A slit valve is driven by one air piston, which a lock pin must hold up when the air fails. Heights are from the lower bumper's face.

- Bore 60 mm, air up to 0.6 MPa both ways, 750,000 cycles.
- Travel 73 mm between bumper faces 109 apart. The upper bumper is a ring, 41 to 49.5 mm in diameter.
- Air enters through 3 mm holes in the bore's wall, centred at 1.5 and 105.5, and must get in at both ends of travel.
- Rod: 40 mm in diameter, its end face at 88 when the piston is up. An M8 cap screw from below, on a 1 mm sealing washer, pulls the two together. A 4 mm pin, 12 off the axis, stands 3.5 out of the rod's end. Hold the piston from below while tightening.
- Lock pin: axis at 100, 8 mm in diameter with a cone at 25 degrees to its axis, spring-loaded 3 mm into the bore. The rising piston must push it aside, then be caught. Air let in above the piston drives the pin back, even as it presses the piston down on it.
- 300 a year.

Bumpers 109 mm apart and 73 mm of travel leave 36 mm for the piston. Its collar lands on a hard pin whenever air fails, so I turn it from 42CrMo4, bought at 30 HRC, and blacken it.

- **Catch.** A cone on top starts at 53 mm, just inside the pin's tip, and pushes the pin aside. The pin then drops into a groove under the 59 mm collar, with 2.5 mm of overlap. The collar's underside slopes like the pin's cone, so it can't bind the pin.
- **Air.** The lowest 4 mm is only 57 mm across, and the collar leaves 0.5 mm all round. Both air holes stay open at the ends of travel.
- **Guiding and sealing.** An 8 mm wear band keeps the 59.7 mm body off the bore. One O-ring groove seals the bore, another the rod.
- **Rod joint.** The rod sits in a 40 mm socket on a 5 mm web, with a pocket for the 4 mm pin. The screw's head sinks into a recess 10 mm deep. Two 5 mm holes take a pin spanner.

CAD program (OpenSCAD, mm):

```openscad
// Piston. The cone on top pushes the lock pin aside, and the pin drops into the groove under it.
// The piston's underside lies on z = 0. CEILING_Z, BUSH_Z, PISTON_Z, ROD_Z and LOCK_Z are places
// in the cylinder with the piston up, counted from 13 below the lower bumper's face.

$fn = 180;

EPS = 0.01;
CLEAR_M8 = 9;
PLAY = 0.04;  // off the shaft of a slip fit
BORE = 60;
CEILING_Z = 122.5;
ROD_D = 40;
AIR_GROOVE = [4.6, 3];  // width, depth
BUMPER_T = 3;
BUMPER_SUNK = 2.5;
BUSH_Z = CEILING_Z + BUMPER_SUNK;
PISTON_H = 36;
PISTON_D = BORE - 0.3;
SKIRT_D = 57;
SKIRT_H = 4;
HEAD_ROOM = [18, 10];  // diameter, depth
WEB_T = 5;
BAND_Z = 6;
BAND_W = 8;
BAND_ID = 57;
PISTON_SEAL_Z = 18.5;
HUB_SEAL_Z = 23;
KEY_PIN_Y = 12;
KEY_PIN_ROOM = [4.2, 4];  // diameter, depth
SPANNER_XS = [-15, 15];
SPANNER_HOLE = [5, 5];  // diameter, depth
PISTON_Z = BUSH_Z - BUMPER_T - PISTON_H;
ROD_Z = PISTON_Z + HEAD_ROOM[1] + WEB_T;
LOCK_Z = 113;
NOSE_D = 8;
NOSE_ANGLE = 25;
CATCH_D = 59;
CATCH_ROOT = 53;
CATCH_PLAY = 0.2;
CATCH_CONE = 4;
NOSE_R = NOSE_D / 2 - PLAY;
NOSE_SLOPE = tan(NOSE_ANGLE);
CATCH_FLOOR = LOCK_Z - PISTON_Z - (NOSE_R + CATCH_PLAY);
CATCH_TOP = LOCK_Z - PISTON_Z + (NOSE_R + CATCH_PLAY);

// Half sections: [radius, height]
CATCH = [
    [BORE / 2, CATCH_FLOOR],
    [BORE / 2, CATCH_TOP],
    [CATCH_ROOT / 2, CATCH_TOP - (BORE - CATCH_ROOT) / 2 * NOSE_SLOPE],
    [CATCH_ROOT / 2, CATCH_FLOOR]
];
PISTON_OUTLINE = [
    [0, 0],
    [SKIRT_D / 2, 0],
    [SKIRT_D / 2, SKIRT_H],
    [PISTON_D / 2, SKIRT_H],
    [PISTON_D / 2, CATCH_FLOOR],
    [CATCH_D / 2, CATCH_FLOOR + 2],
    [CATCH_D / 2, PISTON_H - CATCH_CONE],
    [CATCH_ROOT / 2, PISTON_H],
    [0, PISTON_H]
];

// Root diameter, middle height, width
PISTON_GROOVES = [
    [BAND_ID, BAND_Z + BAND_W / 2, BAND_W],
    [BORE - 2 * AIR_GROOVE[1], PISTON_SEAL_Z, AIR_GROOVE[0]]
];

module rod(d, z0, z1) {
    translate([0, 0, z0])
        cylinder(d = d, h = z1 - z0);
}

module half_section() {
    difference() {
        polygon(PISTON_OUTLINE);
        for (groove = PISTON_GROOVES)
            translate([groove[0] / 2, groove[1] - groove[2] / 2])
                square([(BORE - groove[0]) / 2, groove[2]]);
        polygon(CATCH);
    }
}

module piston() {
    rod_floor = ROD_Z - PISTON_Z;

    difference() {
        rotate_extrude() half_section();

        // Rod socket and its seal groove
        rod(ROD_D, rod_floor, PISTON_H + EPS);
        rod(ROD_D + 2 * AIR_GROOVE[1], HUB_SEAL_Z - AIR_GROOVE[0] / 2, HUB_SEAL_Z + AIR_GROOVE[0] / 2);

        // Key pin
        translate([0, KEY_PIN_Y, 0])
            rod(KEY_PIN_ROOM[0], rod_floor - KEY_PIN_ROOM[1], rod_floor + EPS);

        // Spanner holes
        for (x = SPANNER_XS)
            translate([x, 0, 0])
                rod(SPANNER_HOLE[0], -EPS, SPANNER_HOLE[1]);

        // Screw and its head
        rod(HEAD_ROOM[0], -EPS, HEAD_ROOM[1]);
        rod(CLEAR_M8, -EPS, PISTON_H + EPS);
    }
}

piston();
```
